- Carries the magnets of a small outer-rotor motor and closes their magnetic circuit.
- Datum: motor axis, z = 0 at the motor's mounting face.
- Inside: twelve arc magnets glued in, alternate poles inward, on a 15.96 mm outer diameter, 3.2 mm wide, from z = 4.9 to 10.7. They give about 1.15 T in the air gap.
- The magnets clear the stator by 0.2 mm, and that gap must stay even.
- Above: an aluminium bell with an 18 mm rim resting at z = 11.5 and a spigot of 16.98 mm reaching 1.3 mm down. Twelve pockets in the spigot's end, 3.25 mm wide and 0.5 mm deep, take the magnets' upper ends and space them. Bonded.
- Below: the fixed motor foot, top at z = 3, with leads passing down and out through a scallop in its edge.
- Turns at 35,000 rpm in open air, sometimes over wet grass.
- Yearly need: 8,000.

The ring has to carry flux, so it is mild steel; aluminium would leave the magnets without a return path. It is turned and blackened. The black alone hardly keeps damp out, so the bare steel is wiped with thin oil once the magnets and the bell are bonded, the rotor is balanced with epoxy putty between the magnets, and glue and putty have cured.

The bore is 16 mm, which leaves a thin film of glue behind the magnets. With the outside flush with the bell's 18 mm rim, the wall is 1 mm. Half a magnet's flux passes along it: 1.15 T × 1.6 × 5.8 mm over about 6.2 mm² of iron is 1.7 T, close to where mild steel saturates. A thinner wall would waste magnet.

A 17 mm counterbore takes the spigot. It is 1.45 mm deep, so the spigot stays 0.15 mm off its floor and the bell rests on the rim. Counterbore and bore are cut in one chucking, because any error between them shows in the 0.2 mm air gap.

The lower edge ends at z = 4.6, just past the magnets and 1.6 mm above the foot.

The model, in build123d:

```python
"""Rotor ring."""

from build123d import *

RING_D, RING_Z, RING_H = 18, 4.6, 6.9
RING_BORE = 16
RING_SEAT_D, RING_SEAT_RELIEF = 17, 0.15  # the counterbore for the bell's spigot, which stays clear of its floor
RIM_Z = RING_Z + RING_H
SPIGOT_H = 1.3
RING_SEAT_L = SPIGOT_H + RING_SEAT_RELIEF

with BuildPart() as ring:
    with BuildSketch(Plane.XY.offset(RING_Z)):
        Circle(RING_D / 2)
    extrude(amount=RING_H)
    with Locations((0, 0, RIM_Z)):
        CounterBoreHole(RING_BORE / 2, RING_SEAT_D / 2, RING_SEAT_L)

result = ring.part
```
